- The outside face of a revolving lamp door, flush with a round robot body 237 in radius.
- The opening in the body's 3 mm wall is 137 wide and 472.5 high.
- The door turns about a vertical axis 196 from the body's centre, and the skin must pass the opening's edges.
- The door's aluminium frame offers two upright feet, 24 wide, 48 to each side of the middle. Their faces lie on a radius of 233.
- A plate 3 thick closes each end of the frame, 468.5 over both. Each has a tongue 16 wide in the middle that reaches the outside surface.
- Temperature may differ by 30 K from that at assembly.
- Wiped daily. 600 a year.

This is a plain curved strip, so it needs no mould: 3 mm ASA, cut flat and bent hot over a form to 234 mm inside.

Turning sets the width. At 128 mm, the corner swings 71.6 mm from the axis and passes the opening's inner edge with about 2.3 mm to spare, although the gap is 4.5 when shut. The height is 468.5 mm, the same as the frame, which leaves 2 mm at each end.

ASA grows about four times as much as aluminium. Over 30 K the two part by 0.5 mm at each end, and screws would make the skin bow. So it is held by 1 mm foam tape on the two feet, which fills the space between 233 and 234 and gives with the movement.

Tape alone doesn't locate. A notch in each end, 16.4 wide and 4 deep, fits over the tongue: 0.2 mm of play to each side, and 1 mm endways for growth.

CAD program (CadQuery, mm):

```python
"""Door skin."""

import math
import cadquery as cq

WALL = 3
BODY_R = 237
LAMP_SPAN = 462.5  # the frame's length between its end plates
DOOR_W = 128
END_T = 3
DOOR_H = LAMP_SPAN + 2 * END_T
DOOR_NOTCH = (16.4, END_T + 1)


def curved_strip(r, t, angle, height):
    """A strip bent to radius r inside, centred on the front."""
    half = math.radians(angle / 2)
    x, y = math.sin(half), -math.cos(half)
    return (
        cq.Workplane("XY")
        .moveTo(-r * x, r * y)
        .threePointArc((0, -r), (r * x, r * y))
        .lineTo((r + t) * x, (r + t) * y)
        .threePointArc((0, -(r + t)), (-(r + t) * x, (r + t) * y))
        .close()
        .extrude(height)
    )


DOOR_ANGLE = 2 * math.degrees(math.asin(DOOR_W / 2 / BODY_R))

notches = (
    cq.Workplane("XZ")
    .pushPoints([(0, 0), (0, DOOR_H)])
    .rect(DOOR_NOTCH[0], 2 * DOOR_NOTCH[1])
    .extrude(300)
)

result = curved_strip(BODY_R - WALL, WALL, DOOR_ANGLE, DOOR_H).cut(notches)
```
